This ring joins a clear dome to the front of a small underwater vehicle's hull and carries the camera unit, at 30 m depth. Take x forward from the hull seam. The hull ends at x = -1 with a seal bore of 151 mm (mouth 152.8); a 5.9 mm pin in its floor, at x = -18, reaches in to 71 mm radius and sets the angle. Four M6 tie rods arrive from behind on 65 mm radius at 45°. The dome, 153 mm outside, has its rim at x = 11.2, a bore of 142 then 140 mm, and half of a 2 mm locking-cord groove at x = 14. Two more O-rings fill the outer seams: a 2.5 mm one on 155 mm diameter between hull and flange, from x = -1 to 1, and a 1.5 mm one on 150 mm between flange and dome, from x = 10 to 11.2. The camera plate, 131.4 mm across, seats at x = -2 and is held by four M3 screws from behind on 62.5 mm radius, at 0, 90, 180 and 270°.

Nearly every interface is a circle about one axis, so I turn the ring from 6061 and keep the seal diameters concentric. It is 44 mm long.

The rear spigot is 150.85 mm with a groove of 146 mm root, which squeezes a 3 mm O-ring by a sixth. At the front the nose is 139.7 mm, 0.3 under the dome's bore, because acrylic shrinks more than aluminium: about 0.13 mm over 20 K. Its groove takes a 2.5 mm ring. At 0.3 MPa the dome presses back with 0.3 x π/4 x 140² = 4.6 kN, and a flat shoulder takes that; the cord only stops the dome from coming off.

The bore steps from 132 to 116 mm at x = -2. That leaves a ledge for the camera plate and metal behind it for the blind M6 threads, 11 mm deep. The slot for the pin ends at x = -14.5, behind the hull seal. The ring is anodised all over, then painted outside.

CAD program (FreeCAD, mm):

```python
"""Bow ring."""

import math
import FreeCAD as App
import Part
from FreeCAD import Vector

PITCH = {2: 0.4, 3: 0.5, 4: 0.7, 5: 0.8, 6: 1, 8: 1.25, 10: 1.5, 12: 1.75}  # ISO coarse threads
CLEARANCE = {3: 3.4, 4: 4.5, 5: 5.5, 6: 6.6}  # ISO 273 medium
HULL_D, SEAM, THIN_SEAM = 160, 2, 1.2
SPIGOT_D = 150.85
SPIGOT_L = 12
SEAM_D, GROOVE_D, GROOVE_W, GROOVE_X = 155, 146, 4.15, 6  # under the seam O-rings; gland of the 3 mm O-rings, from the seam's middle
ROD_R = 65
ROD_ANGLES = (45, 135, 225, 315)
ROD_TAP = 11
KEY_X, KEY_D, KEY_R = -18, 6, 71  # a pin in the hull's floor clocks the bow ring, and with it camera and tie rods
BOW_FLANGE = 10
BOW_FRONT = 23
BOW_REAR, BOW_TIP, BOW_SHOULDER, BOW_BORE, BOW_OPEN = -21, 148, -2, 132, 116
DOME_BORE, DOME_MOUTH, DOME_SEAM_D, DOME_STEP, DOME_GROOVE, DOME_ROOT = 140, 142, 150, 16, 18.5, 136  # the dome is pushed straight on over a radial seal
DOME_PLAY = 0.3  # acrylic shrinks more than aluminium in cold water
CORD_X = 14
CORD_GROOVE = 2
BEZEL_SCREW_R = 62.5
BEZEL_ANGLES = (0, 90, 180, 270)
HULL_R = HULL_D / 2
DOME_RIM = BOW_FLANGE + THIN_SEAM
SPIGOT_END = SEAM / 2 + SPIGOT_L
X_AXIS = Vector(1, 0, 0)


def polar(r, angle):
    return r * math.cos(math.radians(angle)), r * math.sin(math.radians(angle))


def circle_of(x, r, angles):
    return [Vector(x, *polar(r, angle)) for angle in angles]


def half_section(*points):
    """The half section of a turned piece: (place along the axis, diameter), clockwise. A third size is the radius of the arc that ends there."""
    edges = []
    for a, b in zip(points, points[1:] + points[:1]):
        start, end = Vector(a[0], a[1] / 2, 0), Vector(b[0], b[1] / 2, 0)
        if len(b) == 3:
            chord = end - start
            rise = b[2] - math.sqrt(b[2] ** 2 - (chord.Length / 2) ** 2)
            outward = Vector(-chord.y, chord.x, 0).normalize()
            edges.append(Part.Arc(start, (start + end) * 0.5 + outward * rise, end).toShape())
        else:
            edges.append(Part.LineSegment(start, end).toShape())
    return Part.Face(Part.Wire(edges))


def turned(*points):
    return half_section(*points).revolve(Vector(0, 0, 0), X_AXIS, 360)


def groove(start, width, d, root):
    return [(start, d), (start, root), (start + width, root), (start + width, d)]


def tapped(d, depth):
    """The room of a blind tapped hole from x = 0 along +x: the thread, two pitches more of the tap drill, and its point."""
    core, end = d - PITCH[d], depth + 2 * PITCH[d]
    return turned((0, 0), (0, d), (depth, d), (depth, core), (end, core), (end + 0.3 * core, 0))


land, nose = DOME_MOUTH - DOME_PLAY, DOME_BORE - DOME_PLAY
ring = turned((BOW_REAR, BOW_OPEN), (BOW_REAR, BOW_TIP - 1), (BOW_REAR + 0.5, BOW_TIP), (-SPIGOT_END, BOW_TIP), (-SPIGOT_END, SPIGOT_D - 1), (1 - SPIGOT_END, SPIGOT_D),
              *groove(-GROOVE_X - GROOVE_W, GROOVE_W, SPIGOT_D, GROOVE_D),
              (-SEAM / 2, SPIGOT_D), (-SEAM / 2, SEAM_D), (SEAM / 2, SEAM_D), (SEAM / 2, HULL_D - 1), (BOW_FLANGE - 2, HULL_D - 1), (BOW_FLANGE, HULL_D - 5, 2),
              (BOW_FLANGE, DOME_SEAM_D), (DOME_RIM, DOME_SEAM_D), (DOME_RIM, land), *groove(CORD_X - CORD_GROOVE / 2, CORD_GROOVE, land, DOME_MOUTH - CORD_GROOVE),
              (DOME_STEP, land), (DOME_STEP, nose), *groove(DOME_GROOVE, 3.15, nose, DOME_ROOT), (BOW_FRONT - 0.5, nose), (BOW_FRONT, nose - 1),
              (BOW_FRONT, BOW_BORE + 1), (BOW_FRONT - 0.5, BOW_BORE), (BOW_SHOULDER, BOW_BORE), (BOW_SHOULDER, BOW_OPEN))

for place in circle_of(BOW_REAR, ROD_R, ROD_ANGLES):
    ring = ring.cut(tapped(6, ROD_TAP).translated(place))
for place in circle_of(BOW_REAR - 1, BEZEL_SCREW_R, BEZEL_ANGLES):
    ring = ring.cut(Part.makeCylinder(CLEARANCE[3] / 2, BOW_SHOULDER - BOW_REAR + 2, place, X_AXIS))

# for the hull's key
key_r, key_z = KEY_D / 2, 0.5 - KEY_R
left, right = Vector(BOW_REAR, -key_r, key_z), Vector(BOW_REAR, key_r, key_z)
slot = Part.Wire([
    Part.Arc(left, Vector(BOW_REAR, 0, key_z + key_r), right).toShape(),
    *Part.makePolygon([right, Vector(BOW_REAR, key_r, -HULL_R), Vector(BOW_REAR, -key_r, -HULL_R), left]).Edges,
])
ring = ring.cut(Part.Face(slot).extrude(Vector(KEY_X + KEY_D / 2 + 0.5 - BOW_REAR, 0, 0)))

result = ring.removeSplitter()
Part.show(result)
```
